This rocking latch is the releasable nut of a pipe cutter's feed screw. Datum: its pivot, a 4 mm pin; x toward the knob, y away from the screw.

- Screw: axis at y = -12, right hand, pitch 1.75, 9.9 mm outside, 8.2 root, root flat 0.85, flanks 15 degrees.
- The screw pushes toward +x with up to 1.5 kN; the latch must hold. Pushed toward -x by hand, the screw must click past.
- Housing slot: 9.4 wide. A ledge at y = 3, x = -21 to -19, can stop the latch; behind x = 6 the floor lies at y = 4. The housing's top is at y = 9.
- A 4 mm compression spring stands at x = 12 on a seat at y = 1.5. It gives 10.5 N at 12 mm length and rises 4.2 N/mm.
- A thumb frees the unloaded screw with 30 N or less.
- Greased, with grit about. 8,000 a year.

The teeth sit ahead of the pivot and below it, from x = -18 to -5.7: seven of them. Thrust acts about 7.5 mm below the pivot and pulls them in. Flank lift is 0.27 of it, worth 4.8 mm of lever at the farthest tooth, so every tooth stays down. A push the other way reverses the thrust's moment, and the teeth click.

A beak lands on the ledge at full mesh, which spares the screw from being clamped. The teeth swing forward as they rise, so their spaces have 0.5 mm of backlash; they are free at 3.5 degrees. The tail's underside meets the floor flat at 10 degrees. There the spring gives 20 N, and the thumb feels 19 to 25 N on the front half of the ribbed pad.

Shoe and boss are 9 mm wide to fill the slot; the rest is 6 mm. Teeth and spring pocket suit metal injection moulding. The steel is 42CrMo4, tempered tough because the teeth take blows, with the pivot reamed to 4.2 mm.

The part in CadQuery (millimetres):

```python
"""Latch."""

import math
import cadquery as cq

LATCH_FLOOR = 16
LEDGE_Y = 15
LATCH_AT = (250.5, 12)
WHEEL_X = 88
BRIDGE_BACK = 36.5
SCREW_D, PITCH, ROOT_D, ROOT_FLAT, FLANK = 9.9, 1.75, 8.2, 0.85, 15
TIP_L = 3.5
FLANGE_L = 4.5
CUP_DEPTH = 3
KNOB_X = 284
LATCH_W, LATCH_BORE, LATCH_EYE, LATCH_LIFT = 6, 4.2, 5, 10
SHOE_W, SHOE_TOP, BOSS_D, BEAK_FRONT, BEAK_TOP = 9, -4, 8, -20.5, 6
TEETH_FRONT, TEETH_BACK, TEETH_UNDER, TEETH_D = -18, -5.7, -9.1, 8.4  # both ends lie between teeth
TEETH_FREE, BACKLASH = 3.5, 0.5  # all teeth leave the thread at this lift, having swung forward by the backlash
THUMB_FRONT, THUMB_BACK, THUMB_Y, THUMB_GROOVES, THUMB_PITCH = 8.5, 16.5, 17, 3, 2.2
LATCH_SPRING_X, LATCH_POCKET_D, LATCH_POCKET_TOP = 12, 4.4, 13.5
TIP_X = WHEEL_X + BRIDGE_BACK + FLANGE_L - CUP_DEPTH
SHOULDER = KNOB_X - TIP_X
ALONG = cq.Location((0, 0, 0), (0, 1, 0), 90)


def tan(degrees):
    return math.tan(math.radians(degrees))


def outline(corners):
    """Closed profile through (x, y, fillet radius) corners, the first of them sharp."""
    sketch = cq.Workplane("XY").moveTo(*corners[0][:2])
    for before, (x, y, radius), after in zip(corners, corners[1:], corners[2:] + corners[:1]):
        if radius == 0:
            sketch = sketch.lineTo(x, y)
            continue
        corner = cq.Vector(x, y)
        back = (cq.Vector(*before[:2]) - corner).normalized()
        ahead = (cq.Vector(*after[:2]) - corner).normalized()
        half = back.getAngle(ahead) / 2
        start = corner + back * (radius / math.tan(half))
        middle = corner + (back + ahead).normalized() * (radius / math.sin(half) - radius)
        end = corner + ahead * (radius / math.tan(half))
        sketch = sketch.lineTo(start.x, start.y).threePointArc((middle.x, middle.y), (end.x, end.y))
    return sketch.close()


def thread_turn(inner, outer, inner_w, outer_w, z):
    """One right-hand turn of a trapezium that lies between two radii."""
    path = cq.Wire.makeHelix(PITCH, PITCH, inner, center=cq.Vector(0, 0, z))
    return (
        cq.Workplane("XZ")
        .polyline([(inner, z - inner_w / 2), (outer, z - outer_w / 2), (outer, z + outer_w / 2), (inner, z + inner_w / 2)])
        .close()
        .sweep(cq.Workplane(obj=path), isFrenet=True)
    )


def groove_width(radius):
    return ROOT_FLAT + (2 * radius - ROOT_D) * tan(FLANK)


def latch_pocket(length):
    return cq.Workplane(obj=cq.Solid.makeCone(
        LATCH_POCKET_D / 2, LATCH_POCKET_D / 2 + length * tan(1), length,
        cq.Vector(LATCH_SPRING_X, LATCH_POCKET_TOP, 0), cq.Vector(0, -1, 0),
    ))


def heel(x):
    """On the tail's underside, which lies flat on the housing's floor when the latch is pressed."""
    return x, (LATCH_FLOOR - LATCH_AT[1]) / math.cos(math.radians(LATCH_LIFT)) + x * tan(LATCH_LIFT)


ledge = LEDGE_Y - LATCH_AT[1]
side = [(TEETH_FRONT, TEETH_UNDER, 0), (TEETH_BACK, TEETH_UNDER, 0), (TEETH_BACK, -LATCH_EYE, 0), (LATCH_EYE, -LATCH_EYE, LATCH_EYE - 0.5),
        (*heel(LATCH_EYE), 0.5), (*heel(THUMB_BACK - 1), 0.5), (THUMB_BACK + 1.5, 11.5, 2), (THUMB_BACK, THUMB_Y, 0.6),
        (THUMB_FRONT, THUMB_Y, 2), (TEETH_BACK - 0.5, BEAK_TOP, 5), (BEAK_FRONT, BEAK_TOP, 1), (BEAK_FRONT, ledge, 0.3), (TEETH_FRONT, ledge, 0.4)]
on_screw = cq.Location((TIP_X - LATCH_AT[0], -LATCH_AT[1], 0)) * ALONG
inner, outer = TEETH_D / 2 - 0.05, SCREW_D / 2 + 0.08
first = math.floor((LATCH_AT[0] + TEETH_FRONT - TIP_X - TIP_L) / PITCH) - 1
ridge = thread_turn(inner, outer, *(PITCH - groove_width(r) + BACKLASH for r in (inner, outer)), TIP_L + (PITCH + BACKLASH) / 2)

latch = outline(side).extrude(LATCH_W / 2, both=True)
boss_and_shoe = (
    cq.Workplane("XY")
    .circle(BOSS_D / 2)
    .moveTo(TEETH_FRONT, TEETH_UNDER)
    .rect(TEETH_BACK - TEETH_FRONT, SHOE_TOP - TEETH_UNDER, centered=False)
    .extrude(SHOE_W / 2, both=True)
)
bore = cq.Workplane("XY").circle(LATCH_BORE / 2).extrude(SHOE_W, both=True)
grooves = (
    cq.Workplane("XY", origin=((THUMB_FRONT + THUMB_BACK) / 2, THUMB_Y, 0))
    .rarray(THUMB_PITCH, 1, THUMB_GROOVES, 1)
    .circle(0.5)
    .extrude(SHOE_W, both=True)
)
latch = latch.union(boss_and_shoe).cut(bore).cut(grooves).cut(latch_pocket(LATCH_POCKET_TOP))
for lift, d in ((0, TEETH_D), (TEETH_FREE, SCREW_D)):
    screw = cq.Workplane("XY").circle(d / 2).extrude(SHOULDER).val()
    latch = latch.cut(cq.Workplane(obj=screw.moved(cq.Location((0, 0, 0), (0, 0, 1), lift) * on_screw)))
for k in range(first, first + round((TEETH_BACK - TEETH_FRONT) / PITCH) + 2):
    latch = latch.cut(cq.Workplane(obj=ridge.val().moved(on_screw * cq.Location((0, 0, k * PITCH)))))

result = latch
```
